One of two U-shaped halves that frame an upright bathroom mirror and grip its edge. Positions are from the mirror's centre.

- Sheets: 486 × 745 mm, corner radius 53 mm. With their rubber edging they are 8.8 mm thick when free and are to be held at 8 mm. The edging stands 1.5 mm beyond the sheets and laps 10 mm over them; it should be hidden from the front.
- Each leg ends in a joining sleeve centred 240 mm to the side: bore 16.25 mm, reaching 50 mm above the centre.
- An M3 screw enters from behind through each sleeve, 35 mm above the centre.
- An 11 mm pivot spigot reaches into each sleeve at the centre's height.
- The half slides on over the soaped edging.
- Load: a 150 N outward pull at the middle of the crossbar.
- Steam and splashes; chrome look.
- 2,000 a year.

A round tube with a slot in its inner side is both frame and glazing channel. I choose mild steel tube, 15.875 mm across, which slides into the 16.25 mm bore with room for plating. The wall is 1.5 mm, enough for three turns of M3.

The centre line runs 3 mm inside the sheets' edge, so its bends have a 50 mm radius, about three diameters, which a CNC bender handles. The 8 mm slot is cut after bending, since a slotted tube would open in the bend. Its mouths flare to 9 mm over 10 mm to ride up on the rubber, and the tube ends are chamfered to enter the sleeves.

To be hidden, the edging needs a slightly shorter lap. At the slot's lips the tube reaches √(7.94² − 4²) = 6.86 mm in from its centre line, and rubber with a 10 mm lap 10 − 3 = 7 mm, so a line of 0.14 mm would show. I'm asking the edging's designer for a lap of 9.5 mm, which reaches 6.5 mm; the lips cover it by 0.36 mm. The frame half keeps its shape.

The legs stop 8 mm above the centre, 2.5 mm clear of the spigot. Holes of 5.5 mm, 25 mm up, locate and hang the half in the shop; the sleeves cover them.

The pull gives 75 × 319.5 / 214 mm³ = 112 MPa in each leg at the sleeve's mouth, under half of yield. Twist in the slotted section comes on top and needs a test. Polish, nickel and chrome finish it.

The part in CadQuery (millimetres):

```python
"""Frame half."""

import cadquery as cq

SPAN_X, SPAN_Y, BEND_R = 480, 739, 50
TUBE_D = 15.875                       # 5/8 inch tube
WALL = 1.5
SLOT_W = 8                            # takes the glass pack
LEAD_L, LEAD_W = 10, 9                # the slot's mouths are flared, to ride up on the gasket
END_Y = 8                             # each half ends this far from the axis
FRAME_SCREW_Y = 35
FRAME_SCREW_D = 3
TOOLING_Y, TOOLING_D = 25, 5.5        # holes to locate and hang the half by, under the sleeves
EDGE = 0.5

x, y = SPAN_X / 2, SPAN_Y / 2
path = (
    cq.Workplane("XY")
    .moveTo(x, END_Y)
    .lineTo(x, y - BEND_R)
    .tangentArcPoint((x - BEND_R, y), relative=False)
    .lineTo(-x + BEND_R, y)
    .tangentArcPoint((-x, y - BEND_R), relative=False)
    .lineTo(-x, END_Y)
)
half = (
    cq.Workplane("XZ", origin=(x, END_Y, 0))
    .circle(TUBE_D / 2)
    .circle(TUBE_D / 2 - WALL)
    .sweep(path)
    .faces("<Y")
    .edges(cq.selectors.RadiusNthSelector(-1))
    .chamfer(EDGE)                    # leads into the sleeve
)

slot = cq.Workplane("XY").box(SPAN_X, SPAN_Y, SLOT_W).edges("|Z").fillet(BEND_R)
lead = (
    cq.Workplane("YZ")
    .polyline([
        (END_Y, -LEAD_W / 2),
        (END_Y + LEAD_L, -SLOT_W / 2),
        (END_Y + LEAD_L, SLOT_W / 2),
        (END_Y, LEAD_W / 2),
    ])
    .close()
    .extrude(x, both=True)
)
frame_screws = (                      # tapped M3, in the rear wall
    cq.Workplane("XY")
    .pushPoints([(x, FRAME_SCREW_Y), (-x, FRAME_SCREW_Y)])
    .circle(FRAME_SCREW_D / 2)
    .extrude(-TUBE_D)
)
tooling_holes = (
    cq.Workplane("XY")
    .pushPoints([(x, TOOLING_Y), (-x, TOOLING_Y)])
    .circle(TOOLING_D / 2)
    .extrude(TUBE_D, both=True)
)

result = half.cut(slot).cut(lead).cut(frame_screws).cut(tooling_holes)
```
